The rear lifting eyes of a 1,300 kg carrier sit above a thin cover, and something has to take their pull down into the frame. Heights are from the deck's top face. The cover is 2 mm sheet with its underside at +76 mm. The eye is a swivel type with an M20 thread 30 mm long, and clamps on top of the cover. The deck is 4 mm plate and will be cut to suit. A fork tube's flat top lies at −170 mm, right under the eye. The hull's side plate runs past with its inner face 22 mm from the eye's axis. All of these are weldable mild steel. Worst case, one eye takes the whole rear: 9.8 kN upward and 5.7 kN sideways, acting 105 mm above the cover. Two per carrier, 200 a year.

A boss on the deck alone would bend 4 mm plate. I run a solid post from the cover down to the fork tube, 76 + 170 = 246 mm long, and weld it to tube, deck and hull side.

Its diameter follows from the hull: at 44 mm it just touches the side plate, so a weld can run down that line. The side pull bends it most at the deck, with 5.7 kN × 183 mm = 1.04 kN m. A solid 44 mm bar has a modulus of 8,360 mm³, so that is 125 MPa, well under the 215 MPa at which S235 this thick yields.

The eye's thread reaches 28 mm into the post, through the cover. I tap M20 to 34 mm, and the drilled hole ends well above the deck, so the loaded section stays solid. Bright bar needs only facing and tapping.

The model, in CadQuery:

```python
"""Eye post. Takes a rear lifting eye's load down through the deck into the hull's side and the fork tube.

z = 0 is its foot on the fork tube, 170 mm below the deck's top face; DECK_Z and FORK_Z are heights above the floor.
"""

import cadquery as cq

SIZE = 20
PITCH = 2.5  # ISO metric coarse
TAP_DRILL = 17.5

DECK_Z = 475
FORK_Z = 265
FORK_TUBE = (180, 80, 5)
BOSS_D, BOSS_L = 44, 76
EYE_THREAD = 34
EYE_POST_Z = FORK_Z + FORK_TUBE[1] / 2
EYE_POST_L = DECK_Z + BOSS_L - EYE_POST_Z

# Blind thread from mouth to end, drilled three pitches deeper.
end = EYE_POST_L - EYE_THREAD
floor = end - 3 * PITCH
tapped = (
    cq.Workplane("XZ")
    .polyline([
        (0, EYE_POST_L),
        (SIZE / 2, EYE_POST_L),
        (SIZE / 2, end),
        (TAP_DRILL / 2, end),
        (TAP_DRILL / 2, floor),
        (0, floor - 0.18 * TAP_DRILL),
    ])
    .close()
    .revolve(360, (0, 0), (0, 1))
)

post = cq.Workplane("XY").circle(BOSS_D / 2).extrude(EYE_POST_L).cut(tapped)

result = post
```
